A servo motor's encoder needs a lid that keeps out dust and water to IP67 and carries the signal connector. The air inside reaches 90 °C.

Take the joint with the encoder plate as zero and measure backward. The plate offers a 72 mm spigot, 2 high, with a 72 x 1 O-ring, and lets four M3 screws through at (-23.8, 40), seen from the shaft's end with the connector on top, and every 90° on. Inside, a 58 mm circuit board ends at 11.9, and the loop of leads on it at 23.6. The lid may reach back to 29, where the motor's length of 181 ends.

The connector has a plate 24.4 square that seats 46.5 above the axis, centred at 12.9. It takes four M2.5 screws in a 19.4 square, a 16 mm O-ring, and a foot 12 across that dips 2 below the seat. The yearly need is 20,000.

The lid has to seal, take threads and stay true at 90 °C, so it is die-cast in A380 and machined only at the joint, the connector's seat and the holes.

It is a cup with walls 2.6 to 2.9 thick that tapers from 76.6 to 74 outside, which lets it leave the die. Its floor lies 26.5 behind the joint, so the leads' loop keeps about 2.9 clear. A flange 5 thick with four lugs takes the M3 screws, outside the seal.

The joint is turned in one set-up: a 72 mm register 2.8 deep, and round its mouth a step 0.8 deep that squeezes the 1 mm O-ring by a fifth.

A pad grows out of the cup's top and is milled flat at 46.5. The hole through it is cored at 14 by a slide. That passes the connector's 12 mm foot and stays inside its 16 mm O-ring. The M2.5 threads are blind, so no screw opens a leak.

The model, in CadQuery:

```python
"""Encoder cover.

Z is the motor's axis and points to the shaft's end. The joint with the encoder plate lies at Z = -112, the lid reaches back from there toward -Z, and the connector sits on +Y.
"""

from math import cos, hypot, radians, sin, sqrt, tan
import cadquery as cq

FRAME_REAR = -73
BRACKET_REAR = -103
PLATE_REAR = -112
COVER_REAR = -141
STOCK = 0.5  # on machined faces
DRAFT = 1  # outside
CORE_DRAFT = 3
LEAD_IN = 0.3
NOSE_R = 0.4  # in turned corners
M2_5, M3 = 2.5, 3
PITCH = {M2_5: 0.45}
CLEAR = {M3: 3.4}
TAP_RUN_OUT = 3  # pitches of drilled hole under a blind thread
FLANGE = 90
RIB_OUTER = 27.9
REGISTER_D = 72
REGISTER_DEPTH = 2.8
GLAND_DEPTH = 0.8
GLAND_W = 1.4
REAR_END_D, REAR_END_FLATS = 82.6, 88.4
LUG_END = (13.7, 27.5)
COVER_SCREW = (-23.8, 40)
COVER_FLANGE_END, COVER_WALL = -117, 2.5
CUP_D, CUP_END_D, CUP_EDGE = 76.6, 74, 2.5
SIGNAL_PAD, SIGNAL_PAD_TOP, SIGNAL_AT = 25, 46.5, -124.9
SIGNAL_SCREWS, SIGNAL_HOLE_D, SIGNAL_THREAD = 19.4, 14, 5.2
RIB_CORNER_R = round(hypot(FLANGE / 2, RIB_OUTER)) + 1


def polar(r, angle):
    return r * cos(radians(angle)), r * sin(radians(angle))


def turn(point, angle):
    c, s = polar(1, angle)
    return point[0] * c - point[1] * s, point[0] * s + point[1] * c


def four(point):
    """A place on the top side, and its like on the three others."""
    return [turn(point, 90 * k) for k in range(4)]


def square(pitch):
    return four((pitch / 2, pitch / 2))


SIGNAL_PLANE = cq.Plane((0, SIGNAL_PAD_TOP, SIGNAL_AT), (0, 0, 1), (0, 1, 0))


def level(z):
    return cq.Workplane("XY", origin=(0, 0, z))


def profile(points):
    """The half section (radius, z) of a round body; a third number rounds that corner."""
    sketch = cq.Sketch().polygon([p[:2] for p in [*points, points[0]]])
    for x, y, radius in (p for p in points if len(p) == 3):
        sketch = sketch.reset().vertices(cq.selectors.NearestToPointSelector((x, y, 0))).fillet(radius)
    return cq.Workplane("XZ").placeSketch(sketch.reset())


def lugged(z, edge=1.2, root=2.5):
    """The section of the flange with its four lugs, rounded at their edges and roots; its draft is counted from BRACKET_REAR, the encoder plate's front."""
    less = (BRACKET_REAR - z) * tan(radians(DRAFT))
    r, top = REAR_END_D / 2 - less, REAR_END_FLATS / 2 - less
    near, far = -LUG_END[0] - less, less - LUG_END[1]

    # centres of the root fillets, and where they meet the disc
    near_y = sqrt((r + root) ** 2 - (near + root) ** 2)
    far_y = sqrt((r + root) ** 2 - (far - root) ** 2)
    k = r / (r + root)
    near_foot = ((near + root) * k, near_y * k)
    far_foot = ((far - root) * k, far_y * k)

    section = level(z).moveTo(near, near_y)
    for angle in (0, 90, 180, 270):
        section = (
            section.lineTo(*turn((near, top - edge), angle))
            .tangentArcPoint(turn((near - edge, top), angle), relative=False)
            .lineTo(*turn((far + edge, top), angle))
            .tangentArcPoint(turn((far, top - edge), angle), relative=False)
            .lineTo(*turn((far, far_y), angle))
            .tangentArcPoint(turn(far_foot, angle), relative=False)
            .tangentArcPoint(turn(near_foot, angle + 90), relative=False)
            .tangentArcPoint(turn((near, near_y), angle + 90), relative=False)
        )
    return section.close()


def drill_depth(size, thread):
    return thread + TAP_RUN_OUT * PITCH[size]


def tapped_hole(size, thread):
    """A blind tapped hole from z = 0 downward, with the drill's point."""
    core, depth = (size - PITCH[size]) / 2, drill_depth(size, thread)
    return profile([(0, 0), (size / 2, 0), (size / 2, -thread), (core, -thread), (core, -depth), (0, -depth - core * tan(radians(20)))]).revolve()


def register(face):
    """From a section's front face over the O-ring's step to the end of its register."""
    r, step = REGISTER_D / 2, face - GLAND_DEPTH
    return [(r + GLAND_W, face), (r + GLAND_W, step, NOSE_R), (r + 0.2, step), (r, step - LEAD_IN), (r, face - REGISTER_DEPTH, NOSE_R)]


def turned_off(path, to):
    """What the lathe takes off between a path and the height to."""
    return profile([*path, (path[-1][0], to), (path[0][0], to)]).revolve()


def pad(width, top, front, rear):
    """A connector's pad, with the draft of the die on its sides and stock on its top."""
    less = (front - rear) * tan(radians(DRAFT))
    return (
        level(front)
        .center(0, top + 0.3 + less - top / 4)
        .rect(width + less, top / 2)
        .extrude(rear - front, taper=DRAFT)
        .faces("<Z")
        .edges("<X or >X")
        .fillet(1.5)
    )


def way_through(plane, d):
    """The cored way for the leads under a connector."""
    return cq.Workplane(plane).workplane(offset=1.5).circle(d / 2).extrude(-18, taper=CORE_DRAFT)


COVER_JOINT_PATH = [(RIB_CORNER_R, PLATE_REAR), *register(PLATE_REAR), (REGISTER_D / 2 - 2, PLATE_REAR - REGISTER_DEPTH)]
COVER_WALL_PATH = [(REGISTER_D / 2 - 0.4, PLATE_REAR + STOCK), (CUP_END_D / 2 - COVER_WALL, COVER_REAR + COVER_WALL, 1.5)]


def encoder_cover_casting():
    front = PLATE_REAR + STOCK
    cup = profile([(0, front), (CUP_D / 2 + 0.3, front), (CUP_END_D / 2, COVER_REAR, CUP_EDGE), (0, COVER_REAR)]).revolve()
    body = (
        cup.union(pad(SIGNAL_PAD, SIGNAL_PAD_TOP, front, SIGNAL_AT - SIGNAL_PAD / 2))
        .edges()
        .filter(lambda e: abs(e.Center().x) > 10 and CUP_D / 3 < e.Center().y < CUP_D / 2 and abs(e.Center().z - SIGNAL_AT) < 3)
        .fillet(1.2)
    )
    flange = lugged(front).extrude(COVER_FLANGE_END - front, taper=DRAFT)
    collar = profile([(0, front), (CUP_D / 2 + 2, front), (CUP_D / 2 + 2, COVER_FLANGE_END), (CUP_D / 2, COVER_FLANGE_END, 0.8), (CUP_D / 2 - 0.5, COVER_FLANGE_END - 3), (0, COVER_FLANGE_END - 3)]).revolve()
    cavity = profile([(0, front), *COVER_WALL_PATH, (0, COVER_REAR + COVER_WALL)]).revolve()
    return body.union(flange).union(collar).cut(cavity).cut(way_through(SIGNAL_PLANE, SIGNAL_HOLE_D))


signal_face = cq.Workplane(SIGNAL_PLANE).box(SIGNAL_PAD + 4, SIGNAL_PAD + 4, 3, centered=(True, True, False))
signal_hole = tapped_hole(M2_5, SIGNAL_THREAD).val()
signal_holes = (
    cq.Workplane(SIGNAL_PLANE)
    .pushPoints(square(SIGNAL_SCREWS))
    .eachpoint(lambda loc: signal_hole.moved(loc), useLocalCoordinates=True)
)
cover_holes = cq.Workplane("XY").pushPoints(four(COVER_SCREW)).circle(CLEAR[M3] / 2).extrude(COVER_REAR)

result = (
    encoder_cover_casting()
    .cut(turned_off(COVER_JOINT_PATH, FRAME_REAR))
    .cut(signal_face)
    .cut(signal_holes)
    .cut(cover_holes)
)
```
